- Earthed cover behind a radar's antennas. It stops them from looking upward, and carries the transceiver.
- Datum: centre of the antenna board's top, z up.
- Board: 212 × 128, with bare ground lands along its two short ends. Fixing screws, 2.9, at (±100, ±50). Elsewhere the cover must not touch it.
- Transceiver: 150 × 84, 420 g, seated at z = 31, with M3 threads at (±66, ±34) and (0, ±34). The middle pair also holds a partition inside the cover.
- Three thin coaxial cables in 4 mm sleeves pass up at x = -60, 0 and 60, y = -52.
- A soft thermal pad, 80 × 30 × 2.5, lies on the transceiver. The case's heat bracket squeezes it to 1.9.
- Load: 3 g, about 14 N, and the pad's steady push: at about 0.07 MPa, typical of a soft pad squeezed by a quarter, 170 N. Both press down.
- Inside a sealed case, dry.
- 200 a year.

A folded pan gives shield, earth and shelf in one piece. It is cut by laser from 1.21 mm 5052, which bends without cracking at an inside radius equal to its thickness.

The pan is 180 × 126 and 31 high, open below. Two opposite walls end in feet, 16 mm long, that reach the board's short ends. The board's own screws clamp them to the ground lands. The metal stays bare, because an anodised skin would insulate it.

The two long walls stop 1 mm above the board, so they can't short its tracks. All walls end 3.5 mm short of the corners, which leaves room for the bends and needs no welding.

The top carries six 3.4 mm holes for the transceiver and three of 4 mm for the cable sleeves. The sleeves keep the sheet's edge off the cables. The load is 184 N, nearly all of it from the pad, or 92 N to each end. Even without the long walls, the 15 mm of shelf between the transceiver and an end wall would see 92 × 15 / (119 × 1.21² / 6) = 48 MPa, a quarter of the 190 MPa at which 5052-H32 yields. The two walls with feet carry the shelf by its ends, and the other two stiffen it.

The model, in build123d:

```python
"""Radar shield."""

from build123d import *

CLEAR = {3: 3.4, 4: 4.5, 6: 6.6}


def corners(x, y, at=(0, 0)):
    return [(at[0] + i * x, at[1] + j * y) for i, j in ((1, 1), (-1, 1), (-1, -1), (1, -1))]


COAX_HOLE = 4
PANEL_SCREWS = corners(100, 50)
PANEL_FEEDS = [(-60, 0), (0, 0), (60, 0)]
SHIELD, SHIELD_T, SHIELD_FOOT, SHIELD_GAP = (180, 126, 31), 1.21, 16, 3.5
SHIELD_LIFT = 1
SEPTUM_SCREWS = [(0, 34), (0, -34)]
TRANSCEIVER_SCREWS = corners(66, 34)
FEED_HOLES = [(x, -52) for x, _ in PANEL_FEEDS]


def both_sides(half):
    return [*half, *[(-x, z) for x, z in reversed(half)]]


def bent_strip(plane, points, t, radius):
    """Section of sheet along a centre line, bent to an inner radius."""
    with BuildSketch(plane) as sketch:
        with BuildLine():
            FilletPolyline(*points, radius=radius + t / 2)
        trace(line_width=t)
    return sketch.sketch


(length, width, height), t = SHIELD, SHIELD_T
x, y, z = (length - t) / 2, (width - t) / 2, height - t / 2
with BuildPart() as shield:
    extrude(bent_strip(Plane.XZ, both_sides([(length / 2 + SHIELD_FOOT, t / 2), (x, t / 2), (x, z)]), t, t), amount=width / 2 - SHIELD_GAP, both=True)
    extrude(bent_strip(Plane.YZ, both_sides([(y, SHIELD_LIFT), (y, z)]), t, t), amount=length / 2 - SHIELD_GAP, both=True)
    with Locations(*PANEL_SCREWS):
        Hole(CLEAR[3] / 2, height)
    with Locations(*TRANSCEIVER_SCREWS, *SEPTUM_SCREWS):
        Hole(CLEAR[3] / 2, height)
    with Locations(*FEED_HOLES):
        Hole(COAX_HOLE / 2, height)

result = shield.part
```
